A drone's flat battery, 210 x 124 x 35 mm and 1.95 kg, slides in from the front over a flat tray and must sit centred on it, against a 3 mm foam pad at the rear. A strap 20 mm wide and 1.2 mm thick, centred 16 mm up, crosses the pack's front face and needs something to go round. With the tray's centre as datum, screw holes lie at x ±56, y ±67 mm, 12 mm rails run 24 mm up at y ±77.5, and screw heads hang 45 mm up. Within 46 mm of the centre, the lips of eight rubber mounts stand 2 mm above the tray. Packs swell by a tenth with age and need cooling air; landings press with 190 N, outdoors. We build 120 a year.

This is a thin-walled tray with undercut channels, wanted 120 times a year, so it is printed in PA12 powder without a tool.

Two channels hold the pack's long edges. They have 2 mm side walls, a 3 mm floor and a 2 mm roof, and reach 9.5 mm over the pack. The middle stays open for the rubber mounts, whose lips a new pack on its 3 mm floor clears by 1 mm. An aged one does not clear them: swollen by 3.5 mm, it can bulge 1.75 mm downward, and landings then press its cells on the lips. The floor must become 4 mm thick, which clears them by 0.25 mm and still leaves 0.5 mm under the screw heads. Play is 0.5 mm a side; above the pack there is 3.5 mm, the tenth by which it swells. The whole is 43.5 mm high, 1.5 mm under the screw heads.

A rear wall carries the foam pad. At the front the last 6 mm flares, so the pack finds its way in.

Posts beside the mouth, 137 mm apart outside, take the strap. Notches let it lie flat on the pack's face.

Three openings of 54 x 18 mm in each side wall let air reach the cells. Four bosses take 2.9 mm tapping screws from below. They are 14.5 mm tall and so pass under the rails, whose undersides are 18 mm up.

CAD program (CadQuery, mm):

```python
"""Battery guide. Two channels and a rear stop. The pack slides in from the nose, and one strap across its face holds it against the stop."""

import cadquery as cq

TAPPING_L = 13
TAPPING_PILOT = 2.3
BATTERY = (210, 124, 35)
PAD = (100, 26, 3)
GUIDE_WALL, GUIDE_FLOOR, GUIDE_LIP, GUIDE_PLAY, GUIDE_SWELL = 2, 3, 10, 0.5, 3.5  # a pack swells by a tenth as it ages
GUIDE_POST, GUIDE_SCREWS = (8, 6), (112, 134)
STRAP_Z, STRAP_W, STRAP_T = 16, 20, 1.2


def rounded(length, width, radius):
    return cq.Sketch().rect(length, width).vertices().fillet(radius)


BAY_W, BAY_H, BAY_BACK = BATTERY[1] + 2 * GUIDE_PLAY, BATTERY[2] + GUIDE_SWELL, -BATTERY[0] / 2 - PAD[2]
POSTS_X, POSTS_W = BATTERY[0] / 2 + STRAP_T + GUIDE_POST[0] / 2, BAY_W + 2 * GUIDE_POST[1]

height, middle, mouth, tail = GUIDE_FLOOR + BAY_H + GUIDE_WALL, GUIDE_FLOOR + BAY_H / 2, POSTS_X + GUIDE_POST[0] / 2, BAY_BACK - GUIDE_WALL

body = (
    cq.Workplane("XY", origin=((tail + POSTS_X) / 2, 0, 0))
    .placeSketch(rounded(POSTS_X - tail, BAY_W + 2 * GUIDE_WALL, 2))
    .extrude(height)
)
posts = (
    cq.Workplane("XY", origin=(POSTS_X, 0, 0))
    .placeSketch(rounded(GUIDE_POST[0], POSTS_W, 1.5))
    .extrude(height)
)
screws = cq.Workplane("XY").rect(*GUIDE_SCREWS, forConstruction=True).vertices()
bosses = screws.circle(4).extrude(TAPPING_L + 1.5)

# the mouth is flared
bay = (
    cq.Workplane("YZ", origin=(BAY_BACK, 0, middle))
    .rect(BAY_W, BAY_H)
    .workplane(offset=mouth - 6 - BAY_BACK)
    .rect(BAY_W, BAY_H)
    .workplane(offset=6)
    .rect(BAY_W + 8, BAY_H + 2)
    .loft(ruled=True)
)
opening = (
    cq.Workplane("XY", origin=(BAY_BACK + GUIDE_LIP + BATTERY[0], 0, 0))
    .placeSketch(rounded(2 * BATTERY[0], BAY_W - 2 * GUIDE_LIP, 8))
    .extrude(height)
)
# air for the cells
air = (
    cq.Workplane("XZ", origin=(0, 0, middle + 4))
    .rarray(62, 1, 3, 1)
    .placeSketch(rounded(54, 18, 6))
    .extrude(POSTS_W, both=True)
)
strap = (
    cq.Workplane("XZ")
    .center(BATTERY[0] / 2 + STRAP_T - 4 / 2, STRAP_Z)
    .rect(4, STRAP_W + 2)
    .extrude(POSTS_W, both=True)
)
pilots = (
    cq.Workplane("XY")
    .rect(*GUIDE_SCREWS, forConstruction=True)
    .vertices()
    .circle(TAPPING_PILOT / 2)
    .extrude(TAPPING_L)
)

guide = (
    body.union(posts)
    .union(bosses)
    .cut(bay)
    .cut(opening)
    .cut(air)
    .cut(strap)
    .cut(pilots)
)

result = guide
```
